Two upright walls form the keel of a survey drone's pod. Design the wall. Datum: pod centre line and parting plane; y aft, z up, mm.

It stands between floor edges at x = 50 and leg-block cheeks at x = 52.2. Wing tubes cross it: 27 diameter at y -54.7, z 44.9, and 14 at y 46.1, z 39.6. Two 2 mm floors have 20 mm tabs: underside z -75, tabs at y -300, -255, -182, -116; underside z -17, tabs at y -75, 15, 105, 165. Three 2 mm frames, front faces at y -325, -101, 128, are slotted from above down to z -40. Leg blocks support it at z -79, around y -222 and 155. A bulkhead at y 188 brings the pusher's 40 N. The belly's inside rises from z -88 at y 165 to -80 at y 188. Four 3.4 mm motor leads and a 3 mm loom cross each wall to the wing, with their centres within y -29 to 12 and z 29 to 39. Stay below z 70, and below z 63 from y -39 to -31, where a screw lug of the hatch hangs down.

Worst loads: 250 N up from the wing, 285 N at landing. We need 300 a year.

Every load here lies in the plane of the wall, so a flat sheet is enough: 2 mm birch plywood, laser-cut. The 27 mm tube bears on it with 250 / (27 x 2) = 4.6 MPa.

The outline follows the loads. It rises to z = 64 round the main tube, which leaves 5.5 mm of wood above the hole. Ahead of the wing it carries only the floor and the front leg, so it stops at z = 5. The lower rear corner is cut away, as the rising belly would leave it only about 1 mm.

Slots open from below up to z = -40 interlock with the frames' own slots. These and the tab slots are 2.2 mm wide for 2 mm sheet, and the tube holes are 0.2 mm over size for glue. Six windows with 10 mm corners lighten the panel and leave strips between tubes, frames and floors. The one between the two tubes also lets the leads through to the wing.

The part in FreeCAD (millimetres):

```python
"""Side wall. Carries the wing joiners down to the battery floor and the leg blocks, and takes the pusher's thrust from the bulkhead.

x = 0 is the middle of the sheet, which stands at x = 51 or -51 in the pod; y and z are the pod's."""

import FreeCAD as App
import Part
from FreeCAD import Vector

POD_Z = 245
WING_Z = 283
SLIP = 0.2  # play of a bonded tube or tab in its hole
PLY = 2
INCIDENCE = 3  # the pod flies level at 85 km/h
MAIN_AT = (-55, 4)
REAR_AT = (46, 4)
MAIN_SLEEVE = (27, 25.1)
REAR_JOINER = (14, 12)
FRAMES = {"Nose": (-325, 30, 24), "Middle": (-101, 45, 34), "Rear": (128, 44, -17)}  # y, top, top between the walls
BULKHEAD_Y = 188
WALL_Y = (-333, BULKHEAD_Y)
WALL_FOOT = -79
WALL_LOW = 5
WALL_HIGH = 64
LAP_Z = -40
FLOOR_Z, SHELF_Z, TAB = -75, FRAMES["Rear"][2], 20  # undersides of the battery floor and the avionics shelf
FLOOR_TABS, SHELF_TABS = (-300, -255, -182, -116), (-75, 15, 105, 165)
RIGGED = App.Rotation(Vector(1, 0, 0), -INCIDENCE)
WING_ON_POD = App.Placement(Vector(0, 0, WING_Z - POD_Z), RIGGED)


def block(y0, y1, z0, z1):
    """A rectangular cutter that passes through the sheet."""
    return Part.makeBox(2 * PLY, y1 - y0, z1 - z0, Vector(-PLY, y0, z0))


def window(y0, y1, z0, z1, r):
    """A rectangle with round corners."""
    box = block(y0, y1, z0, z1)
    return box.makeFillet(r, [e for e in box.Edges if e.BoundBox.XLength > PLY])


def disc(d, at):
    return Part.makeCylinder(d / 2, 2 * PLY, Vector(-PLY, *at), Vector(1, 0, 0))


def in_pod(y, z):
    """Where a point of the wing's section lies in the pod's."""
    p = WING_ON_POD.multVec(Vector(0, y, z))
    return p.y, p.z


MAIN_IN_POD, REAR_IN_POD = in_pod(*MAIN_AT), in_pod(*REAR_AT)

front, back = WALL_Y
outline = [(front, WALL_FOOT), (back - 16, WALL_FOOT), (back, -62), (back, WALL_LOW), (100, WALL_LOW), (REAR_AT[0] + 14, WALL_HIGH - 10), (-30, WALL_HIGH - 6),
           (-46, WALL_HIGH), (MAIN_AT[0] - 20, WALL_HIGH), (-96, 30), (-96, WALL_LOW), (front, WALL_LOW)]
points = [Vector(-PLY / 2, y, z) for y, z in outline]
wall = Part.Face(Part.makePolygon(points + points[:1])).extrude(Vector(PLY, 0, 0))

cutters = []
for y0, y1, z0, z1 in ((-314, -218, -63, -5), (-208, -110, -63, -5), (-90, 10, -70, -25), (20, 119, -70, -25), (139, 178, -60, -25), (-32, 30, -4, 50)):
    cutters.append(window(y0, y1, z0, z1, 10))
cutters.append(disc(MAIN_SLEEVE[0] + SLIP, MAIN_IN_POD))
cutters.append(disc(REAR_JOINER[0] + SLIP, REAR_IN_POD))
for tabs, under in ((FLOOR_TABS, FLOOR_Z), (SHELF_TABS, SHELF_Z)):
    for y in tabs:
        cutters.append(block(y - (TAB + SLIP) / 2, y + (TAB + SLIP) / 2, under - SLIP / 2, under + PLY + SLIP / 2))
for y, _, _ in FRAMES.values():
    cutters.append(block(y - SLIP / 2, y + PLY + SLIP / 2, LAP_Z - 100, LAP_Z))

result = wall.cut(cutters)
Part.show(result)
```
